Two bars, one above the other, lean tall growth forward ahead of a flail mower's rotor. This is one of them.

- Datum: the middle of the bar's front run.
- It is welded to an upright on each side, which lies between 416 and 423 mm from the middle. A thin sheet reaches 426 mm each way along its front.
- Worst load: 750 N pushing back at mid-span, half of what the growth exerts on both bars.
- Stems must slide off sideways and, on the left, past the end of the rotor's shaft, 461 mm out. No open end may face forward.
- Gates limit the machine to 600 mm either side of the middle.
- It is knocked against trees and posts, and lives outdoors.
- Quantity: 600 a year.

Stems slide best over a round bar, and a tube gives the most bending strength for its mass. I take 25.4 × 2 mm in S355. Between uprights 839 mm apart, 750 N gives 157 N m. With a section modulus of 798 mm³ that is 197 MPa. In S235 the same tube would have only a fifth in hand, too little for knocks.

Both ends are bent back at right angles, so the bar makes a wide U. The legs stand 479 mm from the middle, which puts their inner side at 466 mm, just outside the shaft's end. They run 168 mm back, and their open ends face rearward. The outside is at 492 mm, well within the gate.

The bend radius is 51 mm, two diameters. The straight run therefore lasts to 428 mm, beyond the sheet and both uprights, and every weld lies on straight tube. Two equal bends in one plane need only one bender setting.

The model, in CadQuery:

```python
"""Push tube. The long run lies along y, and both legs point to -x."""

import cadquery as cq

BAR_D = 25.4
BAR_WALL = 2
BAR_Y = 479
BAR_LEG = 168
BAR_BEND = 51

path = (
    cq.Workplane("XY")
    .moveTo(-BAR_LEG, -BAR_Y)
    .lineTo(-BAR_BEND, -BAR_Y)
    .tangentArcPoint((0, -BAR_Y + BAR_BEND), relative=False)
    .lineTo(0, BAR_Y - BAR_BEND)
    .tangentArcPoint((-BAR_BEND, BAR_Y), relative=False)
    .lineTo(-BAR_LEG, BAR_Y)
    .wire()
)

tube = (
    cq.Workplane("YZ", origin=(-BAR_LEG, -BAR_Y, 0))
    .circle(BAR_D / 2)
    .circle(BAR_D / 2 - BAR_WALL)
    .sweep(path)
)

result = tube
```
